A needle holder hangs in front of a vertical slide, and two rollers behind the slide move it; one straight member has to carry them all. Distances are from the needle's axis, toward the rear. The holder has a 6 mm bore from 14 to 26 mm, and the slide block one from 32 to 52 mm. The first roller runs in a fixed plate at 54 to 59 mm, the second in a crank's fork at 61 to 66 mm; both are 686 bearings, 6 x 13 x 5 mm. The needle can push up with 60 N. The holder must stay upright and at its set reach, yet come off for repair. Air round it is at up to 80 °C. 60 a year.

Every neighbour has a 6 mm bore, so this is one plain pin, 5.99 mm in diameter and 51 mm long, of 303 stainless faced from bar and ground to size.

The worst bending is where it leaves the slide block, 32 mm from the needle: 60 × 32 = 1,920 N mm, or about 90 MPa. The holder's cross hole weakens the pin, but even the full moment there, 60 × 20.5 mm, gives under 120 MPa.

Two vertical 2 mm holes, at 20.5 and 42 mm, take spring pins through holder and block. They fix reach and angle together and can be punched out. Drilling both in one jig keeps them parallel, and so the needle upright.

The rear end is tapped M3, 8 mm deep, for a screw and washer that hold the rollers and their spacers. The screw must clamp the stack and not the pin, so the pin stops 0.5 mm short of the last roller's face, at 65.5 mm from the needle. Each bearing may be 0.12 mm narrower than its 5 mm; a pin only 0.1 mm short could then stand 0.14 mm proud and leave the rollers loose. With 0.5 mm, the two bearings take 0.24 mm at most, and 0.26 mm is left for errors in the spacers and cross holes.

The model, in CadQuery:

```python
"""Nozzle pin. Carries the holder in front of the lift block, and both rollers behind it. Two cross pins set the needle's reach and hold it plumb.

Drawn along z, which runs to the rear from the needle's axis; x is vertical."""

import math
import cadquery as cq

PITCH = {2.5: 0.45, 3: 0.5, 4: 0.7, 5: 0.8, 6: 1, 8: 1.25}
SLIDE_Y = 42
PIN_D, PIN_FRONT, PIN_REAR, HOLDER_PIN, CROSS_PIN = 6, 14.5, 66, 20.5, (2, 14)
PIN_SHORT = 0.5  # from the pin's end to the last roller's face, so that the screw clamps the rollers even if they are narrow


def tapped(end, d, depth):
    """Blind threads, drilled three pitches deeper."""
    drill = round(d - PITCH[d], 1)
    bottom = end - depth - 3 * PITCH[d]
    tip = bottom - drill / 2 / math.tan(math.radians(59))  # 118 degree point
    return (
        cq.Workplane("XZ")
        .polyline([(0, end), (d / 2, end), (d / 2, end - depth), (drill / 2, end - depth), (drill / 2, bottom), (0, tip)])
        .close()
        .revolve(360, (0, 0), (0, 1))
    )


pin = (
    cq.Workplane("XY", origin=(0, 0, PIN_FRONT))
    .circle((PIN_D - 0.01) / 2)
    .extrude(PIN_REAR - PIN_SHORT - PIN_FRONT)
    .edges("%CIRCLE")
    .chamfer(0.3)
)
pin = pin.cut(tapped(PIN_REAR - PIN_SHORT, 3, 8))

cross_holes = (
    cq.Workplane("YZ")
    .pushPoints([(0, z) for z in (HOLDER_PIN, SLIDE_Y)])
    .circle(CROSS_PIN[0] / 2)
    .extrude(PIN_D, both=True)
)

result = pin.cut(cross_holes)
```
